Needed: the right half of the housing round an X-ray tube inside the end of a C-shaped arm. Datum: the C's centre and middle plane; x points to its open side, z up, angles count from +x over the top.

- The C's inner face has radius 935 mm and ends at 288°. A sled passes outside radius 943 mm.
- The tube, 180 mm thick, lies along z = -805 from x = -230 to 170. Two M5 posts end 137 mm from the middle plane, at x = -170 and 120.
- The tube's cradle covers the C's face from x = -150 to 150, 70 mm to each side.
- Cables leave the C at 244° through a 94 mm grommet.
- A hood, 299 x 233 mm at its foot with corners of radius 68 mm, stands round the beam at z = -707 and floats 7 mm each way.
- A flat sensor, 240 x 60 mm, is glued inside at x = -25, z = -805.
- It is wiped with disinfectant daily. 200 a year.

A shell this large, at 200 a year, suits vacuum forming: one simple tool, a 3 mm wall of ABS, and a smooth outside for wiping. The shell has a little over twice the area of its outline, so the sheet must start 6 to 7 mm thick to leave 3 mm on average. Forming asks for 3° of draft and rounded edges.

The shell is 140 mm deep, so its inside lands on the posts at 137 mm, where two M5 screws hold it. The crown is flat there, which also gives the sensor an even seat. The long edge follows a radius of about 932 mm: some 3 mm inside the C's face, and out of the sled's way.

Three openings are routed. One notch reaches 74 mm from the middle plane and clears the cradle by 4 mm. A second, 50 mm deep, clears the grommet's 47 mm radius. In the roof, half of a 313 x 247 mm opening leaves the hood its 7 mm of float all round.

The rim is trimmed 0.3 mm short of the middle plane, so that two such halves meet without forcing.

CAD program (CadQuery, mm):

```python
"""Right tube cover, drawn flat: y here is the brief's z (up), and z runs across the C from its middle plane.

The left half is drawn first, at positive z; the right one is its mirror image, at negative z.
"""

import math
import cadquery as cq

WALL = 3
RIM_GAP = 0.3
COVER_DRAFT = 3
CLEAR = {3: 3.4, 4: 4.5, 5: 5.5, 6: 6.6, 8: 9, 10: 11, 12: 13.5}
TUBE_Z = -805
HOOD_FOOT = (299, 233, 68)
HOOD_FLOAT = 7
TUBE_POSTS, TUBE_HALF = [(-170, TUBE_Z), (120, TUBE_Z)], 140


def flat(radius, angle):
    return radius * math.cos(math.radians(angle)), radius * math.sin(math.radians(angle))


def bow(radius, start, end):
    """The corner whose rounding follows an arc about the isocentre."""
    return *flat(radius / math.cos(math.radians(end - start) / 2), (start + end) / 2), radius - 7


TUBE_COVER = ([(283, -672, 130), (*flat(934.5, 287.7), 45), bow(932, 231.5, 283.5), (*flat(934.6, 227.2), 22), (-300, -672, 900)],
              [(195, -765, 45), (*flat(872, 283), 25), bow(870, 250, 279), (*flat(872, 243), 20), (-260, -765, 500)], TUBE_HALF, 4)
Z = cq.Vector(0, 0, 1)


def rounded(corners, inset=0):
    """A closed outline through corners (x, y, radius), drawn in by inset."""
    points = [cq.Vector(c[0], c[1]) for c in corners]
    inset *= math.copysign(1, sum(a.cross(b).z for a, b in zip(points, points[1:] + points[:1])))
    bends = []
    for k, point in enumerate(points):
        a, b = (point - points[k - 1]).normalized(), (points[(k + 1) % len(points)] - point).normalized()
        radius, turn = corners[k][2], math.atan2(a.cross(b).z, a.dot(b))
        reach, side, middle = radius * math.tan(abs(turn) / 2), math.copysign(1, turn), Z.cross(a + b).normalized()
        bends.append((
            point - a * reach + Z.cross(a) * inset,
            point + middle * (side * radius * (1 / math.cos(turn / 2) - 1) + inset),
            point + b * reach + Z.cross(b) * inset,
        ))
    edges = []
    for bend, following in zip(bends, bends[1:] + bends[:1]):
        edges.append(cq.Edge.makeThreePointArc(*bend))
        edges.append(cq.Edge.makeLine(bend[-1], following[0]))
    return cq.Wire.assembleEdges(edges)


def pillow(rim, crown, depth, fullness, wall=0, count=11):
    """The body of a formed cover, lofted from its rim to its crown. With a wall: the room inside it."""
    spread = sum(math.dist(a[:2], b[:2]) for a, b in zip(rim, crown)) / len(rim) / 1.5
    curve = [(1 - math.cos(t), math.sin(t) ** (2 / fullness)) for t in (math.pi / 2 * (k / 600) ** 3 for k in range(601))]
    run = [0]
    for a, b in zip(curve, curve[1:]):
        run.append(run[-1] + math.hypot((b[0] - a[0]) * spread, (b[1] - a[1]) * depth))
    sections = []
    for n in range(count + 1):
        k = sum(length <= run[-1] * n / count + 1e-6 for length in run) - 1
        (share, height), (a, b) = curve[k], (curve[max(k - 1, 0)], curve[min(k + 1, 600)])
        slope = math.pi / 2 if k == 600 else math.atan2((b[0] - a[0]) * spread, (b[1] - a[1]) * depth)
        corners = [[u + (v - u) * share for u, v in zip(p, q)] for p, q in zip(rim, crown)]
        z = height * depth - wall * math.sin(slope) if k else -bool(wall) / 4
        outline = rounded(corners, height * depth * math.tan(math.radians(COVER_DRAFT)) + wall * math.cos(slope))
        sections.append(outline.moved(cq.Location(cq.Vector(0, 0, z))))
    return cq.Workplane(obj=cq.Solid.makeLoft(sections))


TUBE_NOTCHES = [((260, 280), 74), ((241.3, 246.7), 50)]
NOTCH_R, NOTCH_WIDTH = 927, 20


def notch(start, end, depth):
    """A round-ended slot along an arc about the isocentre."""
    inner, outer, middle = NOTCH_R - NOTCH_WIDTH / 2, NOTCH_R + NOTCH_WIDTH / 2, (start + end) / 2
    return (
        cq.Workplane("XY")
        .moveTo(*flat(outer, start))
        .threePointArc(flat(outer, middle), flat(outer, end))
        .tangentArcPoint(flat(inner, end), relative=False)
        .threePointArc(flat(inner, middle), flat(inner, start))
        .tangentArcPoint(flat(outer, start), relative=False)
        .close()
        .extrude(depth, both=True)
    )


rim_trim = cq.Workplane("XY", origin=(0, 0, -1)).circle(3000).extrude(RIM_GAP + 1)
cover = pillow(*TUBE_COVER).cut(pillow(*TUBE_COVER, WALL)).cut(rim_trim)

for (start, end), depth in TUBE_NOTCHES:
    cover = cover.cut(notch(start, end, depth))

hood_opening = (
    cq.Workplane("XZ", origin=(0, -650, 0))
    .rect(HOOD_FOOT[0] + 2 * HOOD_FLOAT, HOOD_FOOT[1] + 2 * HOOD_FLOAT)
    .extrude(110)
    .edges("|Y")
    .fillet(HOOD_FOOT[2] + HOOD_FLOAT)
)
post_holes = cq.Workplane("XY", origin=(0, 0, 100)).pushPoints(TUBE_POSTS).circle(CLEAR[5] / 2).extrude(50)
cover = cover.cut(hood_opening).cut(post_holes)

result = cover.mirror("XY")
```
